This shank carries the fixed measuring face of a comparator gauge. It is moved to size, then locked. Distances run inward from the frame's outer end face.

- Guide: honed bore, 10.800 to 10.804 mm, from 0 to 44.5, broken by a slot from 6 to 14.
- A captive nut, M11 x 1, sits from 6 to 13.7 and moves the shank. Its inner face is recessed to 12.6, which is the stop when fully open.
- A fixed 2.3 mm pin at 3 reaches to 3.8 mm from the axis and must prevent turning.
- Carbide tip, 10.8 mm across, with a 3.9 x 2 mm spigot. Its seat lies at 45.5 when open and advances 27 mm.
- A locking cap uses the same thread outside the frame. It needs at least 8 mm of it at full advance and has room for 39 mm.
- The face may tilt 0.001 mm at most, under 10 N.
- Yearly need: 1,500.

Tilt decides the fit. Over 44.5 mm of bore, 0.004 mm of play tilts a 10.8 mm face by 0.001 mm, so the shank is ground and then lapped to its own bore. It is tool steel O1, hardened to 58 HRC to keep that fit.

It is 82 mm long, so the tail stands 36.5 mm out of the frame when open and 9.5 mm at full advance, which serves the cap at both ends. The plain part is 32.9 mm long, and its shoulder meets the nut exactly when open. Behind a 2 mm relief comes the M11 x 1 thread. When advanced, most of the plain part has left the bore, so the thread's crests are ground to the same diameter and take over the guiding.

The keyway is 2.4 mm wide and 28 mm between the centres of its round ends; the rear end stops the advance. A 4 mm socket, 2.5 mm deep, leaves room for braze around the tip's spigot. The tip is silver brazed after hardening, with the shank in a water-cooled chill so that its guide stays hard; the lapping follows.

CAD program (CadQuery, mm):

```python
"""Spindle.

The solid's origin is the seat of its tip, 45.5 inward of the frame's outer end face when open; z points inward, x to the pin.
The constants in X count along the same axis from the middle of the gauge's opening, where LEFT is that end face.
The ring is the captive nut, and the key is the fixed pin.
"""

from math import radians, tan
import cadquery as cq

JAW = 92.5 / 2
LEFT = -JAW - 44.5
LUG = 6
SLOT_X = LEFT + LUG
BORE = 10.8
LAPPED = 0.002
TRAVEL = 27
SPIGOT_D = 4
SOCKET_L = 2.5
SPINDLE_X = -JAW + 1  # the seat of its tip
SPINDLE_L, RELIEF_D, RELIEF_W = 82, 9.6, 2
KEY_X = LEFT + LUG / 2
KEY_W = 2.4
KEY_FLOOR = 3.4
SPINDLE_WAY = KEY_X - SPINDLE_X - TRAVEL, KEY_X - SPINDLE_X + 1  # its rear end stops the advance; its front end stays clear of the key
RING_W = 7.7
RING_RECESS = 1.1
PLAIN_L = SPINDLE_X - SLOT_X - RING_W + RING_RECESS  # fully open, its shoulder meets the ring, which bears the cap's pull


def bore(d, depth):
    """A hole down from the origin, which ends in the drill's point."""
    return (
        cq.Workplane("XZ")
        .polyline([(0, 0), (d / 2, 0), (d / 2, -depth), (0, -depth - d / 2 * tan(radians(20)))])
        .close()
        .revolve(360, (0, 0, 0), (0, 1, 0))
    )


def keyway(z0, z1):
    """A keyway along the top of a shaft, between the centres of its round ends."""
    return (
        cq.Workplane("YZ", origin=(KEY_FLOOR, 0, (z0 + z1) / 2))
        .slot2D(abs(z1 - z0) + KEY_W, KEY_W, 90)
        .extrude(BORE)
    )


spindle = (
    cq.Workplane("XY")
    .circle((BORE - LAPPED) / 2)
    .extrude(-PLAIN_L)
    .faces("<Z")
    .workplane()
    .circle(RELIEF_D / 2)
    .extrude(RELIEF_W)
    .faces("<Z")
    .workplane()
    .circle((BORE - LAPPED) / 2)
    .extrude(SPINDLE_L - PLAIN_L - RELIEF_W)
    .faces("<Z")
    .edges()
    .chamfer(0.7)
    .faces(">Z")
    .edges()
    .chamfer(0.2)
    .cut(bore(SPIGOT_D, SOCKET_L))
    .cut(keyway(*SPINDLE_WAY))
)

result = spindle
```
